Design the running surface for a dust seal at a robot's big joints. The joint leaves a groove 9.8 mm high between a fixed shoulder, Ø149 or more, and a housing of Ø151 that turns above it. In the groove sits a clamp of Ø145 with screws in its side, which should be hidden and kept clean. The clamp is in two halves, with a 2 mm gap between them on two opposite sides.

Your part stays with the clamp. A rubber wiper turns with the housing: its inside is Ø148, and its free lip ends 2.1 mm above the shoulder at radius 74.5. It wants to be pressed back 0.5 mm. The housing turns up to 120°/s, a full turn each way. The part goes on after the joint is closed and must come off again to reach the clamp. We need 6,000 a year.

The wiper rubs at 156 mm/s at most, dry, so I want a slippery plastic that also springs: acetal, injection-moulded. An endless ring couldn't get past the housings, so it is slit and sprung open over the clamp.

The section is an L. A collar 2.6 mm high and Ø150 stands on the shoulder, and its top presses the wiper's lip back by the 0.5 mm asked. Above it a 1.2 mm sleeve covers the clamp's screws. The sleeve starts at Ø147.7, which clears the wiper's Ø148 bore, and it stops 0.3 mm short of the turning housing. The bore has 0.05 mm of play round the clamp at its tightest, and both sides of the sleeve have at least 0.6° of draft. Nothing fastens it; the groove keeps it from coming off, and a rib in each of the clamp's two gaps keeps it from turning.

Without the ribs, the ring wouldn't stay with the clamp. The wiper presses it onto the shoulder with the same force that it rubs with, and dry rubber grips acetal harder (friction about 0.5) than acetal grips metal (about 0.25), so the ring would turn with the housing. The ribs are 1.5 mm wide, in gaps of 2 mm, and 1.5 mm deep. One would stop the ring too, but the rubbing pushes the ring outward between the slit and the rib that stops it, until it meets the wiper about 0.2 mm away. Over a quarter turn that can open the slit by 0.3 mm; with a single rib it would be three quarters of a turn in one direction, and 0.9 mm.

The slit is a weak spot. A moulded split of 0.8 mm would leave a slot 2.6 mm high under the wiper's lip, which would lead dust under the lip and up behind it. So the ring is moulded endless and then slit with a thin blade: its bore is larger than the clamp, so at room temperature the ends lie together until the joint turns. What turning opens stays open when the joint stops, since the ring springs back too weakly to overcome the friction. The slit lies a quarter turn from the ribs, over the clamp's closed side. In the cold the ring shrinks more than the clamp, at 0 °C by about 0.25 mm on the diameter. The play takes up 0.1 mm of that, and the rest opens the slit by about 0.5 mm. Turning adds its 0.3 mm, so some dust can still get in, most of all in the cold.

CAD program (OpenSCAD, mm):

```openscad
// Large slip ring. Moulded endless and then slit, so that it springs over the clamp and hides the screws.
// Its ribs stand in the gaps between the clamp's halves, at y = 0, and keep it from turning.
// z = 0 is the face of the turning housing; the shoulder lies at z = -9.8.

$fn = 360;

SLIP_T = 1.2;
SLIP_COLLAR = 2.6;
SLIP_SPLIT = 0.05;  // a thin blade's slit, drawn open so that it shows
SLIP_RIB = [1.5, 1.5];  // width, depth
DRAFT = 0.6;

r = 75.5;  // barrel
seam = 9.8;  // from a shoulder to the next housing
lip_d = 145;
lip_r = lip_d / 2;
bore_r = lip_r + 0.05;

module slip_ring_profile() {
    z = -seam;
    top = -0.3;
    lean = (top - z) * tan(DRAFT);
    polygon([
        [bore_r, z],
        [r - 0.5, z],
        [r - 0.5, z + SLIP_COLLAR],
        [bore_r + SLIP_T + lean, z + SLIP_COLLAR],
        [bore_r + SLIP_T, top],
        [bore_r + lean, top]
    ]);
}

module rib() {
    width = SLIP_RIB[0];
    depth = SLIP_RIB[1];
    length = depth + 0.6;  // 0.6 of it lies in the wall
    height = seam - 1;
    inset = height * tan(DRAFT);
    translate([bore_r - depth + length / 2, 0, -seam])
        linear_extrude(height = height, scale = [1 - 2 * inset / length, 1 - 2 * inset / width])
            square([length, width], center = true);
}

difference() {
    union() {
        rotate_extrude() slip_ring_profile();
        for (angle = [0, 180]) rotate([0, 0, angle]) rib();
    }
    translate([0, r, 0])  // over the clamp's closed side
        cube([SLIP_SPLIT, 20, 30], center = true);
}
```
